- Joins the long beam of a two-unit vehicle to its front unit; the joint must come apart and go back in the same place.
- Datum: floor level on the beam's centreline; y sideways, z up.
- Beam, welded to one face: a core 320 × 80 mm centred at z 365, and side tubes that reach out to y ±260 at z 360 to 430.
- Mating wall, 20 mm thick: M20 threads at y ±295, z 305 and 455, and at y ±100, z 295 and 465. Holes for 16 mm dowels at y ±295, z 380. A cable window 220 × 50 mm, corner radius 20 mm, at z 365.
- The deck's underside is at z 495.
- Worst load: 13.3 kN sideways at 5.07 m from the joint, which is 67 kN·m.
- 30 a year, in a dry hall.

The sideways moment decides this plate. Shared over the eight screws by their distance from the centreline, 67 kN·m pulls each outer one with 51 kN. These sit 35 mm outside the beam, so the flange bends there: 51 kN × 35 mm on a strip 115 mm wide and 20 mm thick gives about 235 MPa. S235 would yield at this thickness; S355, with 345 MPa, holds.

The plate is laser-cut to 660 × 230 mm with 15 mm corners, and its top edge lies level with the deck's underside. Eight holes of 22 mm leave the M20 screws play.

The two dowels set the position. Their holes are drilled and reamed through flange and wall together after welding, because the beam's welds pull the flange. The flange's holes are then opened to 16.1 mm, so that it slides on. The cable window repeats that of the wall.

CAD program (CadQuery, mm):

```python
"""Root flange. Drawn flat: x is the brief's y, and y is its z, the height over the floor. The beam is welded to z = 0, and the wall lies against z = 20."""

import cadquery as cq

DECK = 520
DECK_T = 25
HEAVY_T = 20
UNDER = DECK - DECK_T
DUCT_SIZE = (220, 50, 20)
CORE_Z = 365
ROOT_BOLTS = [(s * y, z) for s in (1, -1) for y, z in ((295, 305), (295, 455), (100, 295), (100, 465))]
ROOT_DOWELS, DUCT = [(-295, 380), (295, 380)], [(0, CORE_Z)]
DOWEL_EASY = 16.1
CLEAR = {3: 3.4, 4: 4.5, 5: 5.5, 6: 6.6, 8: 9, 10: 11, 12: 13.5, 16: 17.5, 20: 22}  # ISO 273 clearance holes


def panel(x0, x1, y0, y1, radius):
    return (
        cq.Workplane("XY")
        .center((x0 + x1) / 2, (y0 + y1) / 2)
        .rect(abs(x1 - x0), abs(y1 - y0))
        .extrude(HEAVY_T)
        .edges("|Z")
        .fillet(radius)
    )


def holes(d, places):
    return cq.Workplane("XY").pushPoints(places).circle(d / 2).extrude(HEAVY_T)


def windows(size, places):
    width, height, radius = size
    return cq.Workplane("XY").pushPoints(places).rect(width, height).extrude(HEAVY_T).edges("|Z").fillet(radius)


flange = (
    panel(-330, 330, 265, UNDER, 15)
    .cut(windows(DUCT_SIZE, DUCT))
    .cut(holes(CLEAR[20], ROOT_BOLTS))
    .cut(holes(DOWEL_EASY, ROOT_DOWELS))
)

result = flange
```
